Inside a small flying toy, one part holds a motor and the upper bush of the propeller shaft at the right distance for their gears. Datum: the plane of the three post tops that carry it, on the propeller's axis; y points to the motor.

- Posts: 3.6 mm, at radius 7.4 and -90, 30 and 150 degrees from x, for 1.7 x 5 mm screws with 3.2 mm heads.
- Bush, pressed up from below on the axis: 3 mm, 2 mm long, its flange on the datum. The 1.46 mm shaft ends at 2.5.
- Motor: 8.5 x 20 mm can at y = 6.45, shaft down. The shaft is 4.6 mm long and ends at -3.8, with a 3.8 mm pinion.
- The gears tolerate 0.1 mm of centre error.
- Loads: 1.4 mN m from the motor at full power, 3.5 for a moment if it is blocked, and 32 N down on its seat for 1 ms in a fall. The can gets hot.
- The motor goes in by hand, without screws or glue.
- 200,000 a year.

Centre distance matters most, so bush and motor seats lie in one moulding. Glass-filled PA6 keeps it stiff and holds its size beside a hot can.

The motor's seat is 8.42 mm, a 0.08 mm press, and its wall rises to 7.5 mm. A 1 mm slit through wall and floor lets it spring round the can instead of stretching. A hook 2.9 mm wide at its foot and 2.5 mm at its barb snaps 0.7 mm over the can's far end. Bending over 13.5 mm, an arm 0.8 mm thick strains 1.5 × 0.8 × 0.7 / 13.5² = 0.5%, which this material stands.

The floor is 0.8 mm thick, so the shaft ends at -3.8. A 4.4 mm hole in it passes the pinion, so the motor goes in with its pinion on.

The bush's seat is 2.97 mm, a lighter press, as the material yields less. Three eyes reach 0.7 mm down over the posts and locate the carrier before its screws go in. Hook and bush seat are formed from below, without slides.

CAD program (CadQuery, mm):

```python
"""Carrier. Upper bush and slit motor seat side by side, on three eyes; a hook snaps over the motor's end."""

import math
import cadquery as cq

DRAFT, RIB_DRAFT = 1, 0.6
FIT = 0.1  # clearance on each side between mouldings
SCREW_HOLE = 1.9
BOSS_D = 3.6
HEAD_D = 3.2
SHAFT_HOLE = 2.2
POST_R = 7.4
POST_ANGLE = -90
POST_SINK = 0.7
MODULE = 0.3
PINION_TEETH = 10
GEAR_TEETH = 33
CENTRES = MODULE * (PINION_TEETH + GEAR_TEETH) / 2
MOTOR_D = 8.5
MOTOR_L = 20
CARRIER_WALL, SLEEVE_H = 0.8, 7.5
MOTOR_PRESS = 0.08  # in glass-filled nylon, damp and a hot can take 0.05 of it at most
SLIT_W = 1  # opens the motor's seat beside the hook
HOOK_W, HOOK_BARB, HOOK_RAMP, HOOK_GAP = 2.9, 0.7, 1.6, 0.2
PINION_HOLE, EYE_D, ARM_W, ARM_RIB_T = 4.4, 5.2, 3.4, 0.6
BUSH_D = 3
BUSH_L = 2.5
BUSH_FLANGE_T = 0.5
CARRIER_PRESS = 0.03  # how much smaller the seat is than the bush pressed into it
HOOK_Z = CARRIER_WALL + MOTOR_L + HOOK_GAP
BUSH_SEAT_L = BUSH_L - BUSH_FLANGE_T + FIT


def lean(height, angle=DRAFT):
    return height * math.tan(math.radians(angle))


def polar(radius, angle):
    """The point at a radius and an angle."""
    return radius * math.cos(math.radians(angle)), radius * math.sin(math.radians(angle))


def post_places():
    return [polar(POST_R, POST_ANGLE + 120 * k) for k in range(3)]


def drafted(diameter, height):
    """A boss whose top lies at z = 0, and which widens toward its root below."""
    cone = cq.Solid.makeCone(diameter / 2 + lean(height), diameter / 2, height, cq.Vector(0, 0, -height))
    return cq.Workplane(obj=cone)


def bush_seat(tight):
    """A bush goes in from below, up to its flange."""
    radius = (BUSH_D - tight) / 2
    lead_in = cq.Workplane(obj=cq.Solid.makeCone(radius + 0.15, radius, 0.3))
    return cq.Workplane("XY").circle(radius).extrude(BUSH_SEAT_L).union(lead_in)


def behind_motor(width, front, back, height):
    """A drafted column between two distances from the motor's axis, as they are at its top."""
    spread = lean(height, RIB_DRAFT)
    return (
        cq.Workplane("XY", origin=(0, CENTRES + front - spread, 0))
        .rect(width, back - front + 2 * spread, centered=(True, False))
        .extrude(height, taper=RIB_DRAFT)
    )


def hook_window():
    """The room under the hook's barb, open through the seat's floor."""
    return behind_motor(HOOK_W + 0.1, PINION_HOLE / 4, MOTOR_D / 2, HOOK_Z)


def hook():
    barb_y, top = MOTOR_D / 2 - HOOK_BARB, HOOK_Z + HOOK_RAMP
    ramp = (
        cq.Workplane("YZ", origin=(0, CENTRES + barb_y - 0.1, top))
        .polyline([(0, 0), (0, -HOOK_RAMP), (HOOK_BARB + 0.2, 0)])
        .close()
        .extrude(HOOK_W, both=True)
    )
    return behind_motor(HOOK_W, barb_y, MOTOR_D / 2 + CARRIER_WALL, top).cut(ramp)


def seat_slit():
    """Through wall and floor along one side of the hook, so that the seat springs round the motor's can."""
    spread = lean(SLEEVE_H, RIB_DRAFT)
    return (
        cq.Workplane("XY", origin=(HOOK_W / 2 + SLIT_W / 2, CENTRES + PINION_HOLE / 4 + MOTOR_D / 2, 0))
        .rect(SLIT_W, MOTOR_D)
        .workplane(offset=SLEEVE_H)
        .rect(SLIT_W + 2 * spread, MOTOR_D + 2 * spread)
        .loft(combine=True)
    )


seat_r, boss_h = (MOTOR_D - MOTOR_PRESS) / 2, BUSH_SEAT_L + CARRIER_WALL
front, right, left = post_places()
rib_l = -front[1] - HEAD_D / 2 - 0.4

# arms, bush boss and motor sleeve
carrier = (
    cq.Workplane("XY")
    .moveTo(0, right[1])
    .rect(right[0] - left[0], EYE_D)
    .moveTo(0, -POST_R / 2)
    .rect(ARM_W, POST_R)
    .extrude(CARRIER_WALL)
    .union(
        cq.Workplane("XY", origin=(0, -rib_l, 0))
        .box(ARM_RIB_T, rib_l, boss_h - 1, centered=(True, False, False))
    )
    .union(drafted(BUSH_D + 2 * CARRIER_WALL, boss_h).translate((0, 0, boss_h)))
    .union(drafted(2 * (seat_r + CARRIER_WALL), SLEEVE_H).translate((0, CENTRES, SLEEVE_H)))
    .union(behind_motor(HOOK_W + 2 * CARRIER_WALL, seat_r - HOOK_BARB, seat_r + CARRIER_WALL + 0.25, SLEEVE_H))
)

# eyes
eyes = cq.Workplane("XY", origin=(0, 0, -POST_SINK)).pushPoints(post_places())
carrier = (
    carrier.union(eyes.circle(EYE_D / 2).extrude(POST_SINK + CARRIER_WALL))
    .cut(
        cq.Workplane("XY", origin=(0, 0, -POST_SINK))
        .pushPoints(post_places())
        .circle(BOSS_D / 2 + FIT)
        .extrude(POST_SINK)
    )
    .cut(cq.Workplane("XY").pushPoints(post_places()).circle(SCREW_HOLE / 2).extrude(HOOK_Z, both=True))
)

# motor seat
carrier = (
    carrier.cut(cq.Workplane("XY", origin=(0, CENTRES, CARRIER_WALL)).circle(seat_r).extrude(SLEEVE_H))
    .cut(cq.Workplane("XY", origin=(0, CENTRES, 0)).circle(PINION_HOLE / 2).extrude(HOOK_Z, both=True))
    .cut(
        cq.Workplane(
            obj=cq.Solid.makeCone(seat_r, seat_r + 0.2, 0.6, cq.Vector(0, CENTRES, SLEEVE_H - 0.6))
        )
    )
)

# hook, slit and bush seat
carrier = (
    carrier.union(hook())
    .cut(hook_window())
    .cut(seat_slit())
    .cut(cq.Workplane("XY").circle(SHAFT_HOLE / 2).extrude(HOOK_Z, both=True))
    .cut(bush_seat(CARRIER_PRESS))
)

result = carrier
```
